- Traps a syringe's barrel flange against the face of a fixed block, so that the barrel stays put when the pump withdraws. The pull is 80 N.
- Datum: that face, the deck and the syringe's centre line. The block is 90 mm wide and 33 mm high. A 120 degree V in its top, 22.5 mm wide, has its bottom at 26.5 mm.
- Both sides of the block have a recess 2.15 mm deep and 13.5 mm high, centred 22 mm above the deck and running 28 mm back, with an M4 thread 8.5 mm from the face for a hand knob.
- Flanges from 1.3 mm thick; it should open by at least 8 mm more for loading.
- In front of the face, 11 mm above the deck: an 8 mm lead screw in the middle and, 30 mm to each side, rods that may carry a 20 mm collar.
- Wet, with solvents. 400 a year.

One plate across the block with a tab bent back along each side does it: 304 sheet, 2 mm, laser cut, both tabs bent, tumbled. Stainless needs no coating where flanges rub.

The tabs are 13 mm high and lie in the recesses, which keep the plate level. Slots 13.5 mm long give 9.5 mm of travel. A knob at 0.5 N m clamps with about 600 N, so at 0.15 friction the pair hold some 180 N against the 80 N.

The top carries the same V as the block. Below, the plate ends at 15 mm, with 22 mm openings round the rods for the collars and a 10 mm one round the screw. That leaves 10.5 mm of height in the middle, the weak section. With the ends held by the tabs, 80 × 86 / 8 = 860 N mm on 7 mm³ is 123 MPa; free ends would double that, so it is to be tested. It gives about 0.2 mm there, felt as a little lost motion on reversing.

CAD program (build123d, mm):

```python
"""Barrel retainer, drawn on a 1.8 mm flange.

x = 0 is the plate's face against the flange, so the block's face is at x = 1.8; the tabs point along +x.
y = 0 is the syringe's centre line, z = 0 the deck.
"""

import math
from build123d import *

AXIS_H = 11
BLOCK_W = 90
BLOCK_H = 33
ROD_Y = 30
VEE_ANGLE, VEE_DEPTH = 120, 6.5
VEE_HALF = VEE_DEPTH * math.tan(math.radians(VEE_ANGLE / 2))
PLATE_T = 2
PLATE_BEND_R = 2
PLATE_R = 2
RELIEF_W = 2
RELIEF_L = 5
FLANGE_T = 1.8  # the syringe's thumb rest and barrel flange
TAB_SLOT_W, COLLAR_WAY = 4.4, 22
RETAINER_TAB_H, RETAINER_TAB_W, RETAINER_TAB_L, RETAINER_OPEN, RETAINER_FOOT = 22, 13, 28, 9, 15
RETAINER_KNOB_X = 8.5
RETAINER_WAY = 10
PLATE_SHUT = 0.5  # further travel, for flanges down to 1.3 mm


def folded(plane, corners, thickness, radius, side):
    """Section of a folded sheet, from the corners of its outer face."""
    with BuildSketch(plane) as section:
        with BuildLine():
            FilletPolyline(*corners, radius=radius + thickness)
            offset(amount=thickness, side=side)
        make_face()
    return section.sketch


def on_right(x, ys, z=AXIS_H):
    return [Location((x, y, z), (0, 90, 0)) for y in ys]


width = BLOCK_W
foot = RETAINER_FOOT
top = BLOCK_H
tab_h = RETAINER_TAB_H
tab_w = RETAINER_TAB_W
tab_l = RETAINER_TAB_L
stud_x = FLANGE_T + RETAINER_KNOB_X
opening = RETAINER_OPEN
notch = [(VEE_HALF, BLOCK_H), (0, BLOCK_H - VEE_DEPTH)]
way = RETAINER_WAY

half, tip = width / 2, tab_l - PLATE_T
with BuildPart() as plate:
    with BuildSketch(Plane.YZ) as face:
        with Locations((0, foot)):
            Rectangle(width, top - foot, align=(Align.CENTER, Align.MIN))
        fillet(face.vertices().group_by(Axis.Y)[-1], PLATE_R)
        with Locations((-half, tab_h), (half, tab_h)):
            Rectangle(2 * RELIEF_L, tab_w + 2 * RELIEF_W, mode=Mode.SUBTRACT)
        with Locations((-half, foot), (half, foot)):
            Rectangle(2 * (half - ROD_Y), 2 * (AXIS_H + COLLAR_WAY / 2 - foot), mode=Mode.SUBTRACT)
        with Locations((0, AXIS_H)):
            Circle(way / 2, mode=Mode.SUBTRACT)
        Polygon(*notch[::-1], *[(-y, z) for y, z in notch[:-1]], align=None, mode=Mode.SUBTRACT)
    extrude(amount=-PLATE_T)
    for hand, side in ((1, Side.RIGHT), (-1, Side.LEFT)):
        corners = [(-PLATE_T, hand * (half - RELIEF_L - 3)), (-PLATE_T, hand * half), (tip, hand * half)]
        extrude(folded(Plane.XY.offset(tab_h), corners, PLATE_T, PLATE_BEND_R, side), tab_w / 2, both=True)
    fillet(plate.edges().filter_by(Axis.Y).group_by(Axis.X)[-1], PLATE_R)
    with Locations(*on_right(0, (-ROD_Y, ROD_Y))):
        Hole(COLLAR_WAY / 2, PLATE_T)
    with BuildSketch(Plane.XZ):
        with Locations((stud_x + (opening - PLATE_SHUT) / 2, tab_h)):
            SlotOverall(4 + opening + PLATE_SHUT, TAB_SLOT_W)
    extrude(amount=half, both=True, mode=Mode.SUBTRACT)

result = plate.part
```
